Each server takes ten 2.5-inch drives that slide in and out while it runs: 500,000 of these frames a year, air up to 35 °C at the inlet. Datum: middle of the bay (x across, z up), y inward from the rack posts' face, mm.

- Drive: 15 × 69.85 × 100.45, on edge, y 8 to 108.45; M3 threads top and bottom at x −4.5, y 17.85 and 94.45, for wafer-head screws with heads of 5 × 1.2. Plugging takes up to 45 N.
- Bay: z ±38, repeating every 17.5, with guides 2 wide and 3.5 high between bays at y 21 to 77. Backplane at y 113.
- A key on the bay's floor, x 4.2 to 6.2, y 24.5 to 35.5, 1.9 high, must stop an upside-down drive.
- So far the eight front bays. The two rear ones are the same bay turned over, with y 0 again 8 inside the mouth, but their key is at y 6.5 to 17.5 and, on the key's side, a 1 mm partition stands between them instead of a guide. One of these two keys is 1.8 high with sides at 45°, which spread it to x 2.4 to 8 at the foot.
- Hand lever: 15 wide, on a 2 mm pin at y −11.5, z −28; opens 30°. Its stop tail is 8 wide and, when shut, has its top 1 below the pin's axis. A leg of its spring sits in the front plate's air hole at x 0, z −4.4.
- Lever's latch: studs of 2.2 at x 0, z 26.2 and 31.
- Light pipe on the upper side: studs at x 4.1, y 14, 57, 100.

Cooling air must pass through the front.

With 17.5 per bay and a 15 mm drive there is no width for moulded sides, so the frame is a U of 0.8 galvanised steel that touches the drive only above and below. At half a million a year it comes from a progressive die.

The rails are 15 wide and run between guides 15.5 apart. A pressed runner, 2 high, carries the frame on the bay's floor beside the key. Two pads on the upper rail sit off centre. Upside down, the head of the upper rail's inner screw hits the key about 70 before home, and the first pad would about 10 later, long before the connector. In the rear bays both come 18 sooner. The rails' ends taper and run ahead of the drive to find the bay.

Cheeks folded forward hold the lever's pin. They measure 17 over all, so neighbours keep 0.5 apart. Two 0.8 cheeks on a 2 mm pin see 45 / 3.2 = 14 MPa when plugging.

Flanges stiffen the front plate, which has 27 hexagonal holes for air and a slot for the lever's tail, whose upper end stops it at 30°.

The model, in CadQuery:

```python
"""Carrier. Built in its bay, with x = z = 0 in the middle."""

from math import cos, radians, tan
import cadquery as cq

SIDES = (-1, 1)
DRIVE_W, DRIVE_L, DRIVE_T, DRIVE_Y = 69.85, 100.45, 15, 8
DRIVE_SCREWS = [(3 - DRIVE_T / 2, DRIVE_Y + DRIVE_L - d) for d in (14, 90.6)]
BAY_PITCH = 17.5
BAY_H = 76
BACKPLANE_Y = 113
RAIL_END = BACKPLANE_Y - 1.3
PAD_X = -2.5
ROD_PEGS = [(4.1, y) for y in (14, 57, 100)]
CARRIER_T = 0.8
CARRIER_PLATE = 3.5
RUNNER = 2
RAIL_TOP = DRIVE_W / 2 + CARRIER_T
PIVOT_Y = -11.5
PIVOT_Z = -28
LEVER_OPEN = 30
TAIL_W = 8
PAWL_PEGS = (26.2, 31)


def emboss(l, w, h, r=1):
    """A pressed form, l long in y, that rises from z = 0 with sides at 45 degrees."""
    base = cq.Sketch().rect(w + 2 * h, l + 2 * h).vertices().fillet(r + h)
    return cq.Workplane("XY").placeSketch(base).extrude(h, taper=45)


t, cheek = CARRIER_T, DRIVE_T / 2 + 0.2 + CARRIER_T  # cheek: the outside of the lever's cheeks
swing = radians(LEVER_OPEN)
stop = PIVOT_Z + (CARRIER_PLATE + t - PIVOT_Y) * tan(swing) - 1 / cos(swing)  # the lever's tail ends here

# the plate and its two rails, bent from one sheet
rail_l = RAIL_END - CARRIER_PLATE
inside = (
    cq.Workplane("XY", origin=(0, CARRIER_PLATE + t, 0))
    .box(DRIVE_T, rail_l, DRIVE_W, centered=(True, False, True))
    .edges("|X and <Y")
    .fillet(t)
)
carrier = (
    cq.Workplane("XY", origin=(0, CARRIER_PLATE, 0))
    .box(DRIVE_T, rail_l, 2 * RAIL_TOP, centered=(True, False, True))
    .edges("|X and <Y")
    .fillet(2 * t)
    .cut(inside)
)

for s in SIDES:  # narrow at the bends, with a lead-in that runs ahead of the drive
    bend = [(s * (cheek - 2 * t), 0), (s * (cheek - 2 * t), 7), (s * 9, 10), (s * 9, 0)]
    lead_in = [(s * 5.5, RAIL_END), (s * DRIVE_T / 2, RAIL_END), (s * DRIVE_T / 2, DRIVE_Y + DRIVE_L)]
    for points in (bend, lead_in):
        carrier = carrier.cut(cq.Workplane("XY").polyline(points).close().extrude(BAY_H, both=True))

runner = emboss(52, 4, RUNNER).rotate((0, 0, 0), (0, 1, 0), 180).translate((0, 56, -RAIL_TOP))
carrier = carrier.union(runner).cut(runner.translate((0, 0, t)))
for y in (28, 82):
    pad = emboss(8, 4, RUNNER).translate((PAD_X, y, RAIL_TOP))
    carrier = carrier.union(pad).cut(pad.translate((0, 0, -t)))

# countersunk from inside the rail
carrier = (
    carrier.copyWorkplane(cq.Workplane("YX", origin=(0, 0, DRIVE_W / 2)))
    .pushPoints([(y, x) for x, y in ROD_PEGS])
    .cskHole(2, 3.1, 90)
)

for y, top in ((PIVOT_Y - 3.5, PIVOT_Z + 4.5), (CARRIER_PLATE + t / 2 - 7, 32.5)):  # the lever's cheeks, and flanges that stiffen the plate
    bottom = PIVOT_Z - 4.5
    inside = (
        cq.Workplane("XY", origin=(0, y, bottom))
        .box(2 * (cheek - t), CARRIER_PLATE - y, top - bottom, centered=(True, False, False))
        .edges("|Z and >Y")
        .fillet(t)
    )
    flanges = (
        cq.Workplane("XY", origin=(0, y, bottom))
        .box(2 * cheek, CARRIER_PLATE + t - y, top - bottom, centered=(True, False, False))
        .edges("|Z and >Y")
        .fillet(2 * t)
        .cut(inside)
    )
    carrier = carrier.union(flanges)

pivot = cq.Workplane("YZ").center(PIVOT_Y, PIVOT_Z).circle(2.15 / 2).extrude(BAY_PITCH, both=True)
screws = cq.Workplane("XY").pushPoints(DRIVE_SCREWS).circle(3.2 / 2).extrude(BAY_H, both=True)
tail = cq.Workplane("XY", origin=(0, 0, PIVOT_Z - 4)).box(
    TAIL_W + 0.6, 6, stop - (PIVOT_Z - 4), centered=(True, False, False)
)
pegs = cq.Workplane("XZ").pushPoints([(0, z) for z in PAWL_PEGS]).circle(2.35 / 2).extrude(-6)
vents = (
    cq.Workplane("XZ")
    .pushPoints([(3.8 * i, 4.4 * k + 2.2 * abs(i)) for i in (-1, 0, 1) for k in range(-4 + (i == 0), 5 + (i == 0))])
    .polygon(6, 3.2 / cos(radians(30)))
    .extrude(-6)
)
carrier = carrier.cut(pivot).cut(screws).cut(tail).cut(pegs).cut(vents)

result = carrier
```
